This piece carries a pipette's volume counter and holds its nose. 50,000 a year. Heights z start at the handle's lower rim, x at the piston axis.

It centres in the handle's bore, Ø22.3 at z 0 and narrowing 0.6° a side, above z 11. An 11.2 mm wide throat in the handle stops it turning. A 1.8 mm screw at x 14.8 comes down through a ledge at z 56, with a 0.4 mm spring strip between, and reaches z 51.

Three drums, Ø20.4, turn on it from z 29. Their bores taper from Ø15.1 to Ø14.6 at z 52.5, where the top drum rests. Two Ø6.3 pinions, 14.9 long together, run on a Ø1.6 axle at x 11.97 from z 34.7 with 0.3 end play; the axle's foot is at z 32.4. A Ø11.8 spring works inside the drums. The nose screws in from below, Ø16 x 1, z 11 to 19, and can push up with 50 N. A channel-shaped slider passes round the back, its web at x 17.5 and its flanks reaching forward to x 12.4; inside they are 10.4 apart there and 7.7 at the web.

Drums outside and a spring inside leave room for a tube with a wall of about 1 mm. I mould it in acetal, which gives the drums a smooth journal, and let the cavity form that journal without a parting line.

Two lands grip the handle, z 11 to 19 and 27 to 29, each 0.04 a side over the bore. Between them the body is waisted to Ø19.2, so only the lands must match the bore, and they stand far enough apart to resist tilting.

The pinions sit outside the drums, so a spine rises from the deck 0.25 mm clear of the drums. A slot 6.9 wide and 15.2 high lets the pinions in from the side, with their end play. The axle drops through the bridge above into a blind seat 2.3 deep. The bridge is 5.7 thick and also takes 4.6 mm of screw. The spine's top lies at z 55.6, so the strip is clamped under the ledge, which also takes the push from the nose.

CAD program (CadQuery, mm):

```python
"""Core frame."""

import cadquery as cq
from math import radians, tan

DRAFT = 0.6
SLOPE = tan(radians(DRAFT))
PLAY, FIT, CLOSE, PRESS = 0.15, 0.1, 0.05, 0.04  # a side
BACK_X = 21.2
BORE_R = 11.15
RIB_Z = 56
THROAT_W = 11.2
LEDGE_X = 17.25
MODULE = 0.63
RING_TEETH = 30
PINION_TEETH = 8
PINION_R = MODULE * (PINION_TEETH / 2 + 1)
UNITS_H = 11.6
THOUSANDS_H = 7
WEB_T = 2.6
LEVEL, STAGE, END_PLAY = 1.5, 7.5, 0.2  # a row of teeth, ring to ring
PINION_PLAY = 0.3  # end play of both pinions together, with room for their nylon to swell
AXLE_X, AXLE_D, AXLE_L = MODULE * (RING_TEETH + PINION_TEETH) / 2, 1.6, 23.5
AXLE_Z = RIB_Z - AXLE_L - FIT
CLICK_T = 0.4
FRAME_Z, FRAME_TOP, FLOOR_Z, FLOOR_T, WAIST_R = 11, RIB_Z - CLICK_T, 29, 2, 9.6
JOURNAL_R = 7.45
GUIDE_R = 6.2
SPINE_X = 10.45
FRAME_SCREW_D = 1.8
HUNDREDS_Z = FLOOR_Z + THOUSANDS_H
UNITS_Z = HUNDREDS_Z + STAGE
TUBE_TOP = UNITS_Z + UNITS_H - WEB_T
PINION_Z, PINION_H = HUNDREDS_Z - LEVEL + END_PLAY, STAGE - CLOSE
BRIDGE_Z, SLOT_W = PINION_Z + 2 * PINION_H + PINION_PLAY, 2 * PINION_R + 0.6
CONE_THREAD = 16
CONE_TOP = 19
SOCKET_TOP = 20
EJECTOR_X = 14.8


def section(*points):
    """A closed outline in the XZ plane, to revolve or extrude."""
    return cq.Workplane("XZ").polyline(points).close()


def mirrored(*points):
    """An outline's points on the +y side, followed by their mirror images."""
    return [*points, *((x, -y) for x, y in reversed(points) if y)]


def bore_r(z):
    return BORE_R - z * SLOPE


def journal_r(z):
    return JOURNAL_R - (z - FLOOR_Z) * SLOPE


def spine_plan(front, z):
    """Outline of the frame's spine, which keys in the handle's throat."""
    side = THROAT_W / 2 - PLAY
    points = mirrored((LEDGE_X, FRAME_SCREW_D), (AXLE_X + 2.2, FRAME_SCREW_D), (AXLE_X + 1, side - 0.9),
                      (AXLE_X - 0.3, side), (front + 0.1, side), (front, 0))
    return cq.Workplane("XY", origin=(0, 0, z)).polyline(points).close()


def frame_rooms():  # axle seat and screw hole from above, the nose's socket and the spring's guide from below
    deck_z, axle_r, pilot_r = FLOOR_Z - FLOOR_T, AXLE_D / 2 + 0.02, 0.4 * FRAME_SCREW_D
    pins = (
        cq.Workplane("XY", origin=(AXLE_X, 0, AXLE_Z))
        .circle(axle_r)
        .extrude(AXLE_L)
        .union(cq.Solid.makeCone(axle_r + 0.2, axle_r + 0.25, RIB_Z - BRIDGE_Z - 2, cq.Vector(AXLE_X, 0, BRIDGE_Z + 2)))
        .union(cq.Solid.makeCone(pilot_r - 0.03, pilot_r + 0.03, RIB_Z - BRIDGE_Z, cq.Vector(EJECTOR_X, 0, BRIDGE_Z)))
    )
    socket = section(
        (0, FRAME_Z), (CONE_THREAD / 2, FRAME_Z), (CONE_THREAD / 2, SOCKET_TOP), (7.3, SOCKET_TOP), (7.25, deck_z - 2),
        (GUIDE_R + (TUBE_TOP - deck_z) * SLOPE, deck_z), (GUIDE_R, TUBE_TOP), (0, TUBE_TOP),
    ).revolve(360, (0, 0, 0), (0, 1, 0))
    return pins, socket


deck_z = FLOOR_Z - FLOOR_T
grip = [(bore_r(z) + PRESS, z) for z in (FRAME_Z, CONE_TOP, deck_z, FLOOR_Z)]
body = section(
    (0, FRAME_Z), *grip[:2], (WAIST_R, CONE_TOP + 1.5), (WAIST_R, deck_z - 1.5), *grip[2:],
    (JOURNAL_R, FLOOR_Z), (journal_r(TUBE_TOP), TUBE_TOP), (0, TUBE_TOP),
).revolve(360, (0, 0, 0), (0, 1, 0))
key = spine_plan(WAIST_R - 2, FLOOR_Z).extrude(-FLOOR_T - 1)

# spine: holds the axle, guides the slider, and is screwed up against the handle's ledge
slot = cq.Workplane("XY", origin=(AXLE_X, 0, PINION_Z)).box(
    BACK_X, SLOT_W, BRIDGE_Z - PINION_Z, centered=(True, True, False)
)  # slot for the pinions
spine = spine_plan(SPINE_X, FLOOR_Z).extrude(FRAME_TOP - FLOOR_Z).cut(slot)

pins, socket = frame_rooms()
result = body.union(key).union(spine).cut(pins).cut(socket)
```
